A spring can on a robot has a 100 mm service opening in its rear end, and it needs a lid. The end face round the opening is flat, 160 mm in diameter, with four M6 threads on a 130 circle. A fitter takes the lid off to put a jack through the opening before the springs are released. No spring force reaches it; it only keeps out grit and fingers, and gets the odd knock. The moving parts inside stop short of the face. Quantity is 400 a year.

With no load to carry, this can be a very plain part: a flat blank, laser-cut from 3 mm S235 and painted. Sheet of that thickness stands a knock without denting into the opening.

It is 150 mm across and practically round, so it stays 5 mm inside the end face and overlaps the opening by 25 mm all round. That overlap is wide enough for the four 6.6 holes on the 130 circle, which have 10 mm from their middles to the edge. Four screws mean the fitter needs one key and no puller.

The part in build123d (millimetres):

```python
"""Balancer cover."""

import math
from typing import NamedTuple
from build123d import *

class Seat(NamedTuple):
    """A machined round face or bore, from `over` above its plane to `depth` below; `cored` is open before."""
    plane: Plane
    d: float
    depth: float = 0
    cored: float = 0
    over: float = 0
    fit: bool = False


class Flat(NamedTuple):
    """A machined pad, pocket or keyseat, w by h with corners r; with `rim`, only a band that wide has metal."""
    plane: Plane
    w: float
    h: float
    r: float
    depth: float = 0
    over: float = 0
    rim: float = 0


class Spigot(NamedTuple):
    """A pilot of diameter d that is left standing on a machined shoulder; `over` is the stock on the shoulder, if less than the height."""
    plane: Plane
    d: float
    height: float
    outside: float
    over: float = 0


class Holes(NamedTuple):
    """Like holes: drill d and depth, the screw's size, the thread's depth, the counterbore's depth."""
    plane: Plane
    at: list
    d: float
    depth: float
    screw: int = 0
    thread: float = 0
    sink: float = 0
    reamed: bool = False


class Sheet(NamedTuple):
    """A face of a sheet piece: corners (x, y, radius), holes (x, y, d), flanges (edge, angle, Sheet), windows."""
    corners: list
    holes: list = ()
    flanges: list = ()
    windows: list = ()


CLEARANCE = {3: 3.4, 4: 4.5, 5: 5.5, 6: 6.6, 8: 9, 10: 11, 12: 13.5, 16: 17.5, 20: 22}
COUNTERBORE = {5: 10, 6: 11, 8: 15, 10: 18, 12: 20, 16: 26, 20: 33}


def polar(r, angle, x=0, y=0):
    return x + r * math.cos(math.radians(angle)), y + r * math.sin(math.radians(angle))


def circle(pcd, count, first=0):
    return [polar(pcd / 2, first + 360 * i / count) for i in range(count)]


def rect(x0, x1, y0, y1, r=0):
    return [(x0, y0, r), (x1, y0, r), (x1, y1, r), (x0, y1, r)]


def centred(w, h, r=0):
    return rect(-w / 2, w / 2, -h / 2, h / 2, r)


def steps(start, *lands):
    """(diameter, z) of a stepped shaft or bore; each land is (diameter, where it ends)."""
    starts = [start, *(end for _, end in lands)]
    return [point for z, (d, end) in zip(starts, lands) for point in ((d, z), (d, end))]


def pierced(at, screw):
    return [(x, y, CLEARANCE[screw]) for x, y in at]


LEAD_IN = 0.5
PANEL_T = 3
CAN_COVER = Sheet(centred(150, 150, 74), pierced(circle(130, 4, 45), 6))  # a service jack goes in here to take the springs' load


def outline(plane, corners):
    """A sketch on the plane, from corners (x, y) or (x, y, radius)."""
    with BuildSketch(mode=Mode.PRIVATE) as sketch:
        Polygon(*[corner[:2] for corner in corners], align=None)
        for r in {corner[2] for corner in corners if corner[2:] and corner[2]}:
            spots = [corner[:2] for corner in corners if corner[2:] == (r,)]
            fillet([v for v in sketch.vertices() if any(math.dist((v.X, v.Y), spot) < 1e-4 for spot in spots)], r)
    return plane * sketch.sketch


def slab(plane, corners, height, draft=0, mode=Mode.ADD):
    """Extrudes an outline off its plane; with draft it narrows on the way."""
    extrude(outline(plane, corners), abs(height), dir=plane.z_dir * math.copysign(1, height), taper=draft, mode=mode)


def spin(plane, section, mode=Mode.ADD):
    """Revolves a closed section (radius, z) about the plane's normal."""
    side = Plane(plane.origin, x_dir=plane.x_dir, z_dir=-plane.y_dir)
    revolve(outline(side, section), Axis(plane.origin, plane.z_dir), mode=mode)


def barrel(plane, stations, mode=Mode.ADD):
    """A solid of revolution through stations (diameter, z)."""
    spin(plane, [(0, stations[0][1]), *[(d / 2, *rest) for d, *rest in stations], (0, stations[-1][1])], mode)


def disc(plane, d, z0, z1, mode=Mode.ADD, at=((0, 0),)):
    with Locations(*[plane.location * Pos(x, y, (z0 + z1) / 2) for x, y in at]):
        Cylinder(d / 2, abs(z1 - z0), mode=mode)


def bore(plane, d, z0, z1, at=((0, 0),)):
    disc(plane, d, z0, z1, Mode.SUBTRACT, at)


def hole(cut):
    """The room that one drilled, tapped or counterbored hole takes."""
    lands = [(cut.d, -cut.thread), (cut.screw, 0)] if cut.thread else [(cut.d, -cut.sink)]
    with BuildPart(mode=Mode.PRIVATE) as room:
        barrel(Plane.XY, steps(-cut.depth, *lands, *([(COUNTERBORE[cut.screw], 20)] if cut.sink else [])))
    return room.part


def machine(*cuts):
    """Takes seats, flats and holes out of the piece that is being built."""
    for cut in cuts:
        if isinstance(cut, Seat):
            mouth = [(cut.d, -LEAD_IN), (cut.d + 2 * LEAD_IN, 0)] if cut.fit else [(cut.d, cut.over)]
            barrel(cut.plane, [(cut.d, -cut.depth), *mouth], Mode.SUBTRACT)
        elif isinstance(cut, Spigot):
            spin(cut.plane, rect(cut.d / 2, cut.outside / 2, 0, cut.height + 1), Mode.SUBTRACT)
        elif isinstance(cut, Flat):
            with BuildSketch(cut.plane.offset(cut.over), mode=Mode.PRIVATE) as pocket:
                SlotOverall(cut.w, cut.h) if 2 * cut.r == cut.h else RectangleRounded(cut.w, cut.h, cut.r)
            extrude(pocket.sketch, -cut.over - cut.depth, mode=Mode.SUBTRACT)
    for cut in cuts:
        if isinstance(cut, Holes):
            tool = hole(cut)
            add([cut.plane.location * Pos(*at) * tool for at in cut.at], mode=Mode.SUBTRACT)


def fold(sheet, t, plane=Plane.XY):
    """A face of sheet t thick with its flanges, bent to an inner radius of t."""
    slab(plane, sheet.corners, t)
    for d in {hole[2] for hole in sheet.holes}:
        bore(plane, d, 0, t, [hole[:2] for hole in sheet.holes if hole[2] == d])
    for window in sheet.windows:
        slab(plane, window, t, mode=Mode.SUBTRACT)
    for edge, angle, flange in sheet.flanges:
        a, b = (plane.from_local_coords(sheet.corners[i % len(sheet.corners)][:2]) for i in (edge, edge + 1))
        root = Plane(b, x_dir=a - b, z_dir=plane.z_dir)
        centre = 2 * t if angle > 0 else -t
        end = outline(Plane(b, x_dir=a - b, z_dir=-root.y_dir), rect(0, (a - b).length, 0, t))
        revolve(end, Axis(b + plane.z_dir * centre, root.x_dir * angle), abs(angle))
        fold(flange, t, Plane(root.location * Pos(0, 0, centre) * Rot(angle, 0, 0) * Pos(0, 0, -centre)))


def sheet_piece(sheet, t, *cuts):
    with BuildPart() as piece:
        fold(sheet, t)
        machine(*cuts)
    return piece.part


result = sheet_piece(CAN_COVER, PANEL_T)
```
